Sheets of a toy construction crane are joined without tools by a two-piece push rivet, and this is its outer piece: 22 in a crane, 440,000 a year. It goes through 4.3 mm holes in two sheets, 1.6 to 2 mm thick together. Depths count from the outer sheet's face. A pin with a 2.9 mm shank then enters from outside, its head resting 0.6 mm above that face. The pin has a 2.3 mm neck at 4.4 to 4.6 mm, which must catch, and ends at 7 mm. Wheel flanges pass 3.7 mm from the hole's centre. A child pushes the sleeve in by hand and takes it out again many times.

The sleeve must be springy when empty and rigid once the pin is in. Two crossing slits, 1 mm wide, divide it into four legs under a flange 6.6 mm across and 0.6 mm thick, which stays clear of the wheels.

The legs flare to 4.9 mm, so each bends in by 0.3 mm at the hole. Over 3.5 mm of length that strains it by about 3 x 0.4 x 0.3 / 3.5² = 3%. The catch, 4.6 mm across at 2.25 mm, bends it by only 0.15 mm but on a shorter lever, and strains it most: 3 x 0.4 x 0.15 / 2.25² = 3.6%, which conditioned PA6 bears repeatedly. Behind the sheets a 30° ramp starts at 1.95 mm; it catches 2 mm of steel and lets the sleeve be pulled out again. Thinner pairs sit a little loose.

Inside, the pin fills the 2.9 mm bore and blocks the legs. Lips at the tips narrow to 2.3 mm and drop into its neck. Insertion is estimated at 8 N, to be tested.

CAD program (CadQuery, mm):

```python
"""Rivet sleeve. The flange bears on z = 0. The legs are ramped both ways: without the pin they give 0.3, and the sleeve goes in with 8 N and out with 17."""

import cadquery as cq

SLEEVE_D, SLEEVE_LENGTH, SLEEVE_SLIT = 4.25, 4.8, 1
SLEEVE_FLANGE_D, SLEEVE_FLANGE_T = 6.6, 0.6
CATCH_D, CATCH_AT = 4.6, (1.95, 2.25)  # a ramp of 30 degrees behind two strips
FLARE_D, FLARE_AT, LEG_TIP_D = 4.9, 3.5, 3.7
LIP_D, LIP_RAMP_AT, LIP_AT = 2.3, 3.8, (4.4, 4.6)  # the legs' lips drop into the pin's neck
PIN_D = 2.9
LEAD_IN = 0.3

sleeve = (
    cq.Workplane("XZ")
    .polyline([
        (PIN_D / 2 + LEAD_IN, SLEEVE_FLANGE_T),
        (SLEEVE_FLANGE_D / 2, SLEEVE_FLANGE_T),
        (SLEEVE_FLANGE_D / 2, 0),
        (SLEEVE_D / 2, 0),
        (SLEEVE_D / 2, -CATCH_AT[0]),
        (CATCH_D / 2, -CATCH_AT[1]),
        (FLARE_D / 2, -FLARE_AT),
        (LEG_TIP_D / 2, -SLEEVE_LENGTH),
        (LIP_D / 2 + SLEEVE_LENGTH - LIP_AT[1], -SLEEVE_LENGTH),
        (LIP_D / 2, -LIP_AT[1]),
        (LIP_D / 2, -LIP_AT[0]),
        (PIN_D / 2, -LIP_RAMP_AT),
        (PIN_D / 2, SLEEVE_FLANGE_T - LEAD_IN),
    ])
    .close()
    .revolve(360, (0, 0, 0), (0, 1, 0))
)

slit = cq.Sketch().rect(SLEEVE_SLIT, 2 * SLEEVE_LENGTH).vertices().fillet(SLEEVE_SLIT / 4)
for plane in ("XZ", "YZ"):
    sleeve = sleeve.cut(
        cq.Workplane(plane, origin=(0, 0, -SLEEVE_LENGTH))
        .placeSketch(slit)
        .extrude(SLEEVE_FLANGE_D, both=True)
    )

result = sleeve
```
